This is the swinging arm that carries the right drive wheel of a serving robot; 200 a year. Datum: the axle's centre in the gearbox's mounting face, which looks outboard. The gearbox has a 60 mm square flange, a 36 mm pilot 3 mm high and four M5 threads on a 70 mm circle. The tyre's inner side is 10 mm outboard.

The arm pivots 120 mm ahead of the axle and 8.5 mm below it, on a 10 mm pin through a fixed support 42.4 mm wide, centred 23.6 mm inboard. Use flanged bushes, 14 mm outside with a flange 2 mm thick. It swings 4 degrees each way. A fixed 10 mm stem stands 55 mm behind the axle and 21 mm inboard. A 28 mm spring round it presses down with up to 48 N on a face 10.5 mm above the axle, and a 21 mm rubber stop meets the arm from below. The tyre, 25 mm outboard, brings up to 100 N upward and 56 N sideways at the floor, 62.5 mm below the axle. Floors may be wet.

Gearbox, pivot and spring lie in a row, so one long cheek of 4.76 mm S235 joins them. Round the pivot it folds over into a channel with a second cheek; at the tail it folds into a tab for the spring. The blank is laser cut and the finished arm zinc plated.

The cheeks are 47.2 mm apart inside. Two bush flanges and the 42.4 mm support leave 0.8 mm of end float. Both 14 mm bores are reamed in line after folding, so the pin runs free.

The gearbox centres in a 36.3 mm hole. Cheek and screw heads together reach 7.5 mm outboard, 2.5 mm short of the tyre. The channel stops 39 mm ahead of the axle to clear the gearbox, which leaves a single cheek about 29 mm high there. There 56 N sideways bends it at 19 MPa, and 6 N m of twist adds about 30 MPa of shear.

The tab's slot is 13 × 16 mm, long way fore and aft, because the tab tilts about the 10 mm stem.

CAD program (CadQuery, mm):

```python
"""Right arm."""

import cadquery as cq

COVER_T = 0.76
SKIN_T = 1.21
STIFF_T = 1.52
FLOOR_T = 3.04
ARM_T = 4.76
BEND_R = {COVER_T: 0.8, SKIN_T: 1.2, STIFF_T: 1.6, FLOOR_T: 3.2, ARM_T: 5}
CLEAR = {3: 3.4, 4: 4.5, 5: 5.5, 6: 6.6, 8: 9}  # clearance holes
ARCH_R = 67
WHEEL_D = 125
AXLE_Z, ARM_X = WHEEL_D / 2, 145
FLANGE_PCD = 70
PILOT_D = 36
PIVOT_Y = -120
PIVOT_Z = 54
ARM_HALF, ARM_RELIEF, ARM_NOSE, ARM_TOP, FORK_W, FORK_LOW, FORK_TAPER = 34, 5, 16, 73, 52, 12, 4
BUSH_D = 14
STEM_X, STEM_Y, TAB_W, TAB_SLOT = 124, 55, 32, (16, 13)


def setback(t):
    """From a fold's outer face to the end of the flat."""
    return BEND_R[t] + t


# A channel over the pivot. Its outer cheek runs back to the gearmotor and on to the tab that the spring bears on
t, r = ARM_T, BEND_R[ARM_T]
top, pivot = ARM_TOP - AXLE_Z, PIVOT_Z - AXLE_Z
root, low, high = top - setback(t), pivot - FORK_LOW, pivot - FORK_LOW + FORK_TAPER
nose, neck, tip, inner = PIVOT_Y - ARM_NOSE, -ARM_HALF - ARM_RELIEF, STEM_Y + TAB_W / 2, setback(t) - FORK_W
belly = [(nose, root), (nose, high), (nose + FORK_TAPER, low), (PIVOT_Y + ARM_NOSE, low)]

arm = (
    cq.Workplane("YZ")
    .polyline([(tip, root), (ARM_HALF, root), (ARM_HALF, ARM_HALF), (-ARM_HALF, ARM_HALF), (-ARM_HALF, root), *belly,
               (7 - ARCH_R, high), (-ARM_HALF, -ARM_HALF), (ARM_HALF, -ARM_HALF), (tip, 6 - ARM_HALF)])
    .close()
    .extrude(t)
    .edges("|X")
    .filter(lambda e: abs(e.Center().z) > ARM_HALF - 10)
    .fillet(5)
)
reliefs = (
    cq.Workplane("YZ")
    .pushPoints([(-ARM_HALF - ARM_RELIEF / 2, root), (ARM_HALF + ARM_RELIEF / 2, root)])
    .slot2D(2 + ARM_RELIEF, ARM_RELIEF, 90)
    .extrude(t)
)
arm = arm.cut(reliefs)  # bend reliefs

inner_cheek = (
    cq.Workplane("YZ", origin=(-FORK_W, 0, 0))
    .polyline([(neck, root), *belly, (neck, high)])
    .close()
    .extrude(t)
)
web = cq.Workplane("XY", origin=(inner, nose, top - t)).box(-r - inner, neck - nose, t, centered=False)
arm = arm.union(inner_cheek).union(web)

# Folds: outer face, way to the flat, end of the flat, and the run along Y
for x, way, to, start, stop in (
    (t, -1, -r - 1, nose, neck),
    (-FORK_W, 1, inner + 1, nose, neck),
    (t, -1, STEM_X - ARM_X - TAB_W / 2, tip - TAB_W, tip),
):
    bend = x + way * setback(t)
    fold = (
        cq.Workplane("XZ", origin=(0, start, 0))
        .moveTo(x, root - 1)
        .lineTo(x, root)
        .tangentArcPoint((bend, top), relative=False)
        .lineTo(to, top)
        .lineTo(to, top - t)
        .lineTo(bend, top - t)
        .tangentArcPoint((x + way * t, root), relative=False)
        .lineTo(x + way * t, root - 1)
        .close()
        .extrude(start - stop)
    )
    arm = arm.union(fold)

pilot = cq.Workplane("YZ", origin=(-t, 0, 0)).circle(PILOT_D / 2 + 0.15).extrude(3 * t)
flange_bolts = (
    cq.Workplane("YZ", origin=(-t, 0, 0))
    .polarArray(FLANGE_PCD / 2, 45, 360, 4)
    .circle(CLEAR[5] / 2)
    .extrude(3 * t)
)
bush = (
    cq.Workplane("YZ")
    .center(PIVOT_Y, pivot)
    .circle(BUSH_D / 2)
    .extrude(2 * FORK_W, both=True)
)  # both cheeks reamed in line
tab_slot = (
    cq.Workplane("XY", origin=(STEM_X - ARM_X, STEM_Y, top))
    .slot2D(*TAB_SLOT, 90)
    .extrude(-t)
)

result = arm.cut(pilot).cut(flange_bolts).cut(bush).cut(tab_slot)
```
